The middle third of an oven's roof, through which the fumes leave. One per machine, twelve a year.

- It lies on two cross beams, each 80 mm wide, with centres 2,510 mm apart and tops level. M6 nuts can be set in them.
- Its neighbours left and right leave a gap 1,180 mm wide.
- A duct spigot, 315 mm outside and 313 mm inside, with a flange of 365 mm, stands on top of it. Its axis is on the centre line, 5 mm behind the middle of the two beams.
- Glass wool, 25 mm thick, is glued underneath.
- Two more beams cross below, roughly 600 mm either side of the middle, with tops 40 mm under the panel.
- It must lift off for service.

A roof panel that lifts off for service should be one flat piece. It is 2 mm DC01 sheet, laser-cut to 1,178 x 2,590 mm, about 47 kg, and covers the full width of both beams.

At 1,180 mm it would fill the gap between its neighbours with no play, and cutting tolerance and paint could make it jam. So it is 1,178 mm wide, which leaves 1 mm each side.

With spigot, wool and handles it weighs about 52 kg, too much to lift off an oven's roof by hand. It needs a hoist, and a bare sheet has nothing to hook it on. So four bow handles of 12 mm steel bar are welded on top before painting, 400 mm either side of the centre line and 650 mm before and behind the middle. Hung from all four, each carries 13 kg.

The opening is 310 mm, slightly smaller than the spigot's 313 mm bore, so the flange lies on sheet all round and can be welded there. It sits 5 mm off the panel's middle, as the duct asks. Panel, handles and spigot are painted together.

The screws into the beams need four 6.6 mm holes, 1,040 mm apart across and 2,510 mm along. They stand 520 mm either side of the panel's middle and 1,255 mm before and behind it, over the middle of each beam.

Flat 2 mm sheet does not span 2.5 m by itself. It sags until the wool touches the two lower beams, 40 - 25 = 15 mm down, and rests there. A folded edge would stiffen it, but adds work and is not needed to keep the heat in.

CAD program (build123d, mm):

```python
"""Flue roof panel."""

from collections import defaultdict, namedtuple
from build123d import *

BEAM = (80, 180, 6, 12)
FRAME_TUBE = (80, 80, 4, 8)
PLATEN_BAR = (60, 100, 5, 10)
GRID_TUBE = (60, 80, 5, 10)
SHEET_T = 2
PLATE_T = 10
TOWER_Y = 1240
BEAM_Y = TOWER_Y - BEAM[0] / 2
GRID_PITCH = 420
TOOL_BOLT, GRID_BOSS_D = 16, 32
EDGE_BOSS_X = [GRID_PITCH * k for k in (-2.5, -1.5, 1.5, 2.5)]  # for another part; not used here
FRAME_END = 3710
RAIL_L = FRAME_END - FRAME_TUBE[0] / 2 - TOWER_Y - PLATE_T
RAIL_Y = TOWER_Y + PLATE_T + RAIL_L / 2
ROOF_PANEL = (1180, 2590)  # the gap between the neighbours, and the panel's length
ROOF_PLAY = 1  # on each side of the panel, for cutting tolerance and paint
PANEL_SCREWS, SCREW_HOLE = 1040, 6.6  # apart across the panel; for M6
PANEL_HANDLE, HANDLE_AT = (160, 50, 12), (400, 650)  # length, height and bar; from the panel's middle
FLUE_D = 315
UP = Vector(0, 0, 1)
BACK = Vector(0, 1, 0)
DOWN = -UP
FRONT = -BACK
SIDES = (-1, 1)
CORNERS = [(s, e) for s in SIDES for e in SIDES]
STANDING = (Align.CENTER, Align.CENTER, Align.MIN)
Bore = namedtuple("Bore", "at way d depth tapped sunk", defaults=[0])  # sunk: the diameter of its countersink
HOLES = defaultdict(list)  # each piece's screw holes in its own coordinates


def countersink(piece):
    for hole in [hole for hole in HOLES[piece] if hole.sunk]:
        with Locations(Plane(hole.at, z_dir=hole.way)):
            Cone(hole.sunk / 2, 0, hole.sunk / 2, align=STANDING, mode=Mode.SUBTRACT)


def boss(start, way, d, length, mode=Mode.ADD):
    """Adds a cylinder from start along way."""
    with Locations(Plane(start, z_dir=way)):
        Cylinder(d / 2, length, align=STANDING, mode=mode)


def bow_handle():
    """A bow that stands on Z = 0, along Y."""
    long, high, d = PANEL_HANDLE
    with BuildPart() as bow:
        with BuildLine(Plane.YZ) as path:
            FilletPolyline((-long / 2, 0), (-long / 2, high), (long / 2, high), (long / 2, 0), radius=1.5 * d)
        with BuildSketch(), Locations((0, -long / 2)):
            Circle(d / 2)
        sweep(path=path.line)
    return bow.part


FLUE_Y = RAIL_Y - (FRAME_END + FRAME_TUBE[0] / 2 + BEAM_Y - BEAM[0] / 2) / 2  # from the roof panel's middle
HOLES["Grid spacer"].append(Bore(BACK * GRID_TUBE[1] / 2, FRONT, GRID_BOSS_D, GRID_TUBE[1], False))
HOLES["Grid boss"].append(Bore(UP * GRID_TUBE[1] / 2, DOWN, TOOL_BOLT, 2 * TOOL_BOLT, True))  # for another part; not used here
HOLES["Edge boss"].append(Bore(UP * PLATEN_BAR[1] / 2, DOWN, TOOL_BOLT, 2 * TOOL_BOLT, True))
HOLES["Platen edge bar"] += [Bore(Vector(0, PLATEN_BAR[1] / 2, x), FRONT, GRID_BOSS_D, PLATEN_BAR[1], False) for x in EDGE_BOSS_X]
HOLES["Leveller bracket"] += HOLES["Front leveller bracket"]
piece = "Flue roof panel"
HOLES[piece] += [Bore(Vector(s * PANEL_SCREWS / 2, e * (FRAME_END - BEAM_Y) / 2, SHEET_T / 2), DOWN, SCREW_HOLE, SHEET_T, False) for s, e in CORNERS]  # over the middle of each beam
thickness = SHEET_T
outline = (ROOF_PANEL[0] - 2 * ROOF_PLAY, ROOF_PANEL[1])
radius = 3
holes = [(0, FLUE_Y, FLUE_D - 5)]
slots = ()
windows = ()
handle = bow_handle()

with BuildPart() as part:
    with BuildSketch() as blank:
        if isinstance(outline, list):
            Polygon(*outline, align=None)
        else:
            Rectangle(*outline)
        if radius:
            fillet(blank.vertices(), radius)
        for x, y, d in {*holes, *((round(h.at.X, 3), round(h.at.Y, 3), h.d) for h in HOLES[piece] if h.way.Z)}:
            with Locations((x, y)):
                Circle(d / 2, mode=Mode.SUBTRACT)
        for x, y, length, width, angle in slots:
            with Locations((x, y)):
                SlotOverall(length, width, rotation=angle, mode=Mode.SUBTRACT)
        for x, y, width, height in windows:
            with Locations((x, y)):
                RectangleRounded(width, height, 4, mode=Mode.SUBTRACT)
    extrude(amount=thickness / 2, both=True)
    for hole in [hole for hole in HOLES[piece] if not hole.way.Z]:
        boss(hole.at, hole.way, hole.d, hole.depth, Mode.SUBTRACT)
    countersink(piece)
    for s, e in CORNERS:  # welded on top, for the hoist
        add(Pos(s * HANDLE_AT[0], e * HANDLE_AT[1], thickness / 2) * handle)

result = part.part
```
